A frame inside a cleaning robot carries its fan unit, computer, loudspeaker and two plug-in connectors above a circuit board; 3,000 a year. From the robot's centre (x forward, y left) and up from the deck it stands on (z): M3 threads in the deck at (20, ±99) and (74, ±99); the 0.6 kg fan unit rests at z 125.5, its 61.6 mm barrel hanging down at (50, 0), screws at (16, ±54.7) and (66, ±46.5); connector bodies of 25.4×8.4 mm at (42, ±68), on the same level, float 1.3 mm each way; the computer mounts ahead of x 89.5, screws at y ±44, z 34 and 90; the loudspeaker mounts outside y −85 at x 48, z 90, screws 24 mm either side. The board, 150 mm wide, sends its leads out forward near the deck, and shocks reach five times the weight.

Computer, loudspeaker and fan each need a face of their own, and one folded sheet gives them all: a front, two wings, a shelf and two feet. It is 1.5 mm galvanised steel, laser cut and bent, so no special die is needed.

The wings stand 170 mm apart over their outsides, which clears the board. The feet turn outward to y = ±107 mm, where a driver reaches the screws. A sideways shock of 0.6 × 9.81 × 5 = 29 N on the shelf lifts one side's feet with only 29 × 125 / 198 = 18 N. One from ahead or behind lifts harder, as the screws are only 54 mm apart that way: 29 × 125 / 54 = 67 N on two M3 screws, which they carry easily.

The shelf is 156 mm wide, narrower than the front, so its bend ends before the wings' bends begin. Its 64 mm hole leaves 1.2 mm round the fan's barrel, and windows of 28 × 11 mm give the connectors their 1.3 mm of float.

At the foot of the front, an opening 126 mm wide and 23 mm high lets the board's leads out. A 25 mm hole in each wing passes air.

The model, in FreeCAD:

```python
"""Tower frame. One sheet: the front, two wings with feet, and the fan's shelf.

Heights count from the floor under the robot; the top of the deck, the brief's z 0, is at z = 138 here."""

import math
import FreeCAD as App
import Part
from FreeCAD import Vector

SIDES = (1, -1)


def both(points):
    """Points of the left side, and those of the right."""
    return [(x, side * y) for side in SIDES for x, y in points]


PLATE_Z, PLATE_THICK, FRAME_THICK = 136, 2, 1.5
CLINCH_HOLE = 4.2
SHELF_HALF, FOOT_END, FAN_HOLE = 78, 107, 64
FRAME_WAY, WING_WAY = (63, 161), ((48, 170), 25)  # for cables, and for the fan's air
FOOT_SCREWS = both([(20, 99), (74, 99)])
FRAME_X, FRAME_HALF, FRAME_TOP = (8, 89.5), 85, 263.5
COMPUTER_SCREWS = [(y, z) for y in (-44, 44) for z in (172, 228)]
SPEAKER_AT = (48, 228)
FAN_AT = (50, 0)
FAN_SCREWS = both([(16, 54.7), (66, 46.5)])
DRAWER_AT = (42, 68)
DRAWER = (26, 9)
DRAWER_FLOAT = 1.3  # of each socket in the frame, to every side
DRAWER_WINDOW = [size - 0.6 + 2 * DRAWER_FLOAT for size in DRAWER]
UPRIGHT = App.Placement()
ALONG_X = App.Placement(Vector(0, 0, 0), App.Rotation(Vector(1, 1, 1), 120))  # profile in y, z
ALONG_Y = App.Placement(Vector(0, 0, 0), App.Rotation(Vector(1, 0, 0), 90))  # profile in x, z; heights are -y


def oblong(x0, x1, y0, y1, r=0):
    return [(x0, y0, r), (x1, y0, r), (x1, y1, r), (x0, y1, r)]


def centred(x, y, length, width, r=0):
    return oblong(x - length / 2, x + length / 2, y - width / 2, y + width / 2, r)


def outline(corners, height=0.0):
    """A closed wire through square corners (x, y, radius)."""
    spots = [Vector(x, y, height) for x, y, _ in corners]
    turns = []
    for k, (spot, (_, _, r)) in enumerate(zip(spots, corners)):
        come = (spot - spots[k - 1]).normalize()
        go = (spots[(k + 1) % len(spots)] - spot).normalize()
        mid = spot + (go - come) * (r * (1 - math.sqrt(0.5)))
        turns.append((spot - come * r, mid, spot + go * r, r))
    edges = []
    for (a, mid, b, r), after in zip(turns, turns[1:] + turns[:1]):
        if r:
            edges.append(Part.Arc(a, mid, b).toShape())
        edges.append(Part.LineSegment(b, after[0]).toShape())
    return Part.Wire(edges)


def pad(corners, start, end, on=UPRIGHT):
    """An outline extruded from start to end."""
    solid = Part.Face(outline(corners, start)).extrude(Vector(0, 0, end - start))
    return solid.transformed(on.toMatrix())


def rod(at, d, start, end, on=UPRIGHT):
    return Part.makeCylinder(d / 2, end - start, Vector(at[0], at[1], start)).transformed(on.toMatrix())


def left_to_right(shape):
    return shape.mirror(Vector(0, 0, 0), Vector(0, 1, 0))


def across(profile, y0, y1):
    """A side profile (x, z, radius) extruded from y0 to y1."""
    return pad(profile, -y1, -y0, ALONG_Y)


def speaker_screws():
    return [(SPEAKER_AT[0] + way * 24, SPEAKER_AT[1]) for way in SIDES]


t, r, (rear, front), foot = FRAME_THICK, 2 * FRAME_THICK, FRAME_X, PLATE_Z + PLATE_THICK


def plan(inset):
    half = FRAME_HALF - inset
    return [(rear - inset, -half, 0), (front - inset, -half, r - inset),
            (front - inset, half, r - inset), (rear - inset, half, 0)]


def corner(inset):
    return [(rear - inset, FRAME_TOP - r - 2, 0), (front - inset, FRAME_TOP - r - 2, 0),
            (front - inset, FRAME_TOP - inset, r - inset), (rear - inset, FRAME_TOP - inset, 0)]


def toe(inset):
    return [(FRAME_HALF - t + inset, foot + r + 1, 0), (FRAME_HALF - t + inset, foot + inset, r - inset),
            (FOOT_END + inset, foot + inset, 0), (FOOT_END + inset, foot + r + 1, 0)]


walls = pad(plan(0), foot + r, FRAME_TOP - r - 1).cut(pad(plan(t), foot, FRAME_TOP))
shelf = across(corner(0), -SHELF_HALF, SHELF_HALF).cut(across(corner(t), -FRAME_HALF, FRAME_HALF))
shoe = pad(toe(0), rear, front - r - 3, ALONG_X).cut(pad(toe(t), 0, front, ALONG_X))
frame = walls.multiFuse([shelf, shoe, left_to_right(shoe)]).removeSplitter()

holes = [rod(at, 3.4, foot - 1, foot + t + 1) for at in FOOT_SCREWS]
holes.append(rod(FAN_AT, FAN_HOLE, FRAME_TOP - t - 1, FRAME_TOP + 1))
holes += [rod(at, 3.4, FRAME_TOP - t - 1, FRAME_TOP + 1) for at in FAN_SCREWS]
holes += [pad(centred(*at, *DRAWER_WINDOW, 1), FRAME_TOP - t - 1, FRAME_TOP + 1) for at in both([DRAWER_AT])]
holes += [rod(at, 3.4, front - t - 1, front + 1, ALONG_X) for at in COMPUTER_SCREWS]
holes.append(pad(oblong(-FRAME_WAY[0], FRAME_WAY[0], foot - 5, FRAME_WAY[1], 4), front - t - 1, front + 1, ALONG_X))
holes += [rod(at, d, -90, 90, ALONG_Y)
          for at, d in ((SPEAKER_AT, 30), WING_WAY, *((at, CLINCH_HOLE) for at in speaker_screws()))]
for hole in holes:
    frame = frame.cut(hole)

result = frame.removeSplitter()
Part.show(result)
```
